- Top or bottom wall of a closed box on a furnace's side, which guards and carries a drawer slide.
- Datum: on the case wall, at the slide's axis and the box's mid-length; x outward, y along the slide, z away from the axis.
- Case: M6 nuts at z = 78.5, y = 0 and ±210. The box must be adjustable by 1.5 mm up and down.
- The moving arm inside reaches x = 63.5 and z = 20.
- A flat lid closes the outer side, with M4 screws at y = ±254.5, z = 57. End plates and the slide's carrier are welded between two of these walls.
- Load: the box holds half of an 11 kg carriage, drawn out up to 500 mm.
- Outside a warm case, within reach of hands.
- 240 a year.

One folded section can do three jobs: bolt to the case, span outward and hold the lid. I make it a Z in 1.5 mm DC01, 523 mm long. A 20 mm flange lies on the case, the web runs out to 82 mm, and an 18.5 mm lip turns in toward the axis. The lid then stands 18.5 mm clear of the moving arm.

The flange has three upright slots for M6 with 3 mm of travel, so the whole box can be shifted before it is tightened. Its outer corners are rounded to 6 mm for hands. The lip has two 5.4 mm holes for clinch nuts, as 1.5 mm sheet is too thin to tap for M4.

The section is the same turned over, so one blank serves as top and bottom on both sides. Laser and brake need no special tools for it.

The model, in OpenSCAD:

```openscad
// Rail box wall.

$fn = 96;

T = 1.5;
SETTING = 3;  // travel in the slots by which the box is set
CLEAR_6 = 6.6;  // ISO 273 medium
CLINCH_4 = 5.4;  // shank
BOX_W = 82;
BOX_H = 134;
BOX_L = 523;
BOX_FLANGE = 20;
BOX_SCREW_YS = [-210, 0, 210];
BOX_SCREW_Z = 78.5;
LID_SCREWS = [for (s = [-1, 1]) [s * (BOX_L / 2 - 7), 57]];
CORNER_R = 6;
eps = 0.01;

z = BOX_H / 2 - T;
top = BOX_H / 2 + BOX_FLANGE;

function arc(centre, r, start, end, steps = $fn / 4) =
    [for (k = [0 : steps])
        let (a = start + (end - start) * k / steps)
        centre + r * [cos(a), sin(a)]];

// Section of the bent sheet in x, z, inner radius T
module section() {
    low_bend = [2 * T, z + 2 * T];
    high_bend = [BOX_W - 2 * T, z - T];
    polygon(concat(
        [[0, top]],
        arc(low_bend, 2 * T, 180, 270),
        arc(high_bend, T, 90, 0),
        [[BOX_W - T, z - 17], [BOX_W, z - 17]],
        arc(high_bend, 2 * T, 0, 90),
        arc(low_bend, T, 270, 180),
        [[T, top]]
    ));
}

// Rounds the upper corners of the flange
module corner_cuts() {
    for (k = [0, 1])
        mirror([0, k, 0])
            translate([-eps, BOX_L / 2 - CORNER_R, top - CORNER_R])
                rotate([90, 0, 90])
                    linear_extrude(T + 2 * eps)
                        difference() {
                            square(CORNER_R + eps);
                            circle(CORNER_R);
                        }
}

module screw_slot(d) {
    hull()
        for (s = [-1, 1])
            translate([0, s * SETTING / 2])
                circle(d = d);
}

difference() {
    rotate([90, 0, 0])
        linear_extrude(BOX_L, center = true)
            section();

    corner_cuts();

    // upright slots, to set the box's height on the case
    for (y = BOX_SCREW_YS)
        translate([-eps, y, BOX_SCREW_Z])
            rotate([90, 0, 90])
                linear_extrude(T + 2 * eps)
                    screw_slot(CLEAR_6);

    for (p = LID_SCREWS)
        translate([BOX_W + eps, p[0], p[1]])
            rotate([0, -90, 0])
                cylinder(d = CLINCH_4, h = T + 2 * eps);
}
```
